A folded drone arm is held against the frame's side rail by a magnet. We need the seat for that magnet.

The rail's outer face is flat aluminium, upright and 70 mm high. The datum is a point on it at mid-height, 139 mm from the aircraft's middle. The folded arm brings a steel plate, 30 x 40 mm, to this point. Its face is then 9.1 mm from the rail and leans 6 degrees, coming closer to the rail towards the arm's free end.

The magnet is a bought pot, 20 mm across and 6 mm high, and pulls with 140 N. It has to meet the plate squarely, or most of that pull is lost. Crews let the arm swing home, so expect knocks, and trailers shake it for hours. The rail may not be drilled here. 160 a year, for both sides.

The plate leans and the rail doesn't, so the seat is a wedge. Its foot is 30 x 30 mm, and its top is cut at 6 degrees, from about 3.6 mm high at the arm's free end to 6.8 mm at the hinge end.

A recess 20.2 mm across and 2 mm deep holds the magnet against sideways knocks. The remaining 4 mm stands proud and meets the plate first. At least 2 mm of metal is left under it.

Since the rail can't be drilled, the wedge is bonded. Nearly 900 mm² of glue carries 140 N at 0.16 MPa. The magnet is bonded into its recess too, since nothing else keeps it from leaving with the plate. Its base of 314 mm² carries the same 140 N at 0.45 MPa.

I use 6061, which isn't magnetic and so doesn't draw the flux away from the plate. It is milled from a block, with the slanted side and its recess cut in one go on an angle plate. Top and bottom are alike, so one part fits both sides.

The part in CadQuery (millimetres):

```python
"""Arm rest. A wedge on the side rail, for the far arm's magnet.

Drawn lying on its foot: the origin is the datum on the rail, z points away from the rail and x towards the arm's free end.
"""

import cadquery as cq

HALF_W = 232
SEAM, SPLAY = (257, 400), 35
FAR_STUB = 87
FAR_FOLD = 131
PIN_Y = -32
ARM = 600
BOND = 0.2
MOUNT_IN = 72
MOUNT_WALL = 6
MOUNT_OUT = MOUNT_IN / 2 + MOUNT_WALL
CASE_T = 23
FIN_H = 9
FIN_PITCH = 9.5
MAGNET_D, MAGNET_H, MAGNET_SINK, STRIKE, STRIKE_AT, HOLDER = 20, 6, 2, (30, 40, 4), 3 * FIN_PITCH, 30
X = cq.Vector(1, 0, 0)
Y = cq.Vector(0, 1, 0)
Z = cq.Vector(0, 0, 1)


SEAM_PLANE = cq.Location(cq.Vector(*SEAM, 0), Z, SPLAY)


def folded(stub_length, fold):
    """The plane of a folded arm at the far right corner, x along its tube."""
    hinge = cq.Location(cq.Vector(stub_length, PIN_Y, 0), Z, -fold)
    return SEAM_PLANE * hinge * cq.Location(cq.Vector(0, -PIN_Y, 0))


def holder_on(host, arm):
    """The floor under a magnet, as seen from where its holder stands along its host's x."""
    floor = cq.Plane((ARM - STRIKE_AT, -MOUNT_OUT - CASE_T - FIN_H - STRIKE[2] - MAGNET_H, 0), xDir=X, normal=Y)
    seat = host.inverse * arm * cq.Location(floor)
    along = cq.Location(cq.Vector(seat.toTuple()[0][0], 0, 0))
    return cq.Plane(along.inverse * seat)


REST_SEAT = holder_on(cq.Location(cq.Plane((HALF_W, 0, 0), xDir=-Y, normal=X)), folded(FAR_STUB, FAR_FOLD))


def magnet_recess(body, seat):
    above = cq.Workplane(seat).workplane(offset=MAGNET_SINK).rect(2 * HOLDER, 2 * HOLDER).extrude(HOLDER)
    magnet = cq.Workplane(seat).circle((MAGNET_D + BOND) / 2).extrude(MAGNET_SINK)
    return body.cut(above).cut(magnet)


rest = cq.Workplane("XY").rect(HOLDER, HOLDER).extrude(10).edges("|Z").fillet(3)
rest = magnet_recess(rest, REST_SEAT)

result = rest
```
